Four TO-220 transistors are screwed to one aluminium heat sink. Their metal backs are live at different voltages, up to about 30 V, and must be insulated from the sink while their heat passes into it.
- Datum: the left end, as one faces it, and the underside of the sink's flat face, which is 55 mm wide and 37 high.
- M3 screws 17 high, at 6.5, 19.5, 36.5 and 49.5 from the left end. Each sits in an insulating bush, which keeps it off the transistor's live back.
- Each transistor back is 10 wide and covers heights from 4.2 to 19.8.
- Each loses up to 1.6 W. Allow at most 10 °C across the insulation.
- The sink may reach 95 °C.
- 20,000 sets a year.

Mica with grease would conduct well, but it means four brittle pieces and a messy step. One ceramic-filled silicone sheet on glass cloth serves all four transistors and needs no grease. The screw holes, 3.2 across, keep it from sliding once the first screws are in.

It is 0.5 thick. Even at a modest 1 W/mK, 1.6 W through 145 mm², the transistor's back less its 3.7 hole, gives 1.6 x 0.0005 / 0.000145 = 5.5 °C.

The sheet is as wide as the sink's face, 55, and 20 high, from 2 to 22. That leaves 2.2 beyond the transistors at the top and bottom and at least 0.5 at the sides. A lower edge at 4 would be too tight: it would leave 0.2, and the sheet's rounded corner only 0.06 at one end transistor, while the play of screws and bushes can take up 0.2, so a live back could overhang the sheet with only air between it and the sink. The right-hand edge is now the tight one, with 0.5. The same play leaves 0.3 there, so the transistors have to be set square before the screws are tightened. A steel-rule die cuts outline and holes together.

The model, in CadQuery:

```python
"""Thermal pad, as one faces the sink: x = 0 is 20.5 from the left end, y = 0 is the sink's underside."""

import cadquery as cq

CLEAR = 3.2
STAGE_Y, FET_OFF, FET_H, PAD = (22.5, -7.5), 6.5, 17, 0.5
FET_Y = [y + s * FET_OFF for y in STAGE_Y for s in (-1, 1)]
PAD_CUT = ((55, 20), (7, FET_H - 5), [(y, FET_H) for y in FET_Y], PAD)


def die_cut(size, middle, holes, thickness):
    """A rectangle of film with clearance holes."""
    film = (
        cq.Workplane("XY")
        .center(*middle)
        .rect(*size)
        .extrude(thickness)
        .edges("|Z")
        .fillet(1)
    )
    drills = cq.Workplane("XY").pushPoints(holes).circle(CLEAR / 2).extrude(thickness)
    return film.cut(drills)


result = die_cut(*PAD_CUT)
```
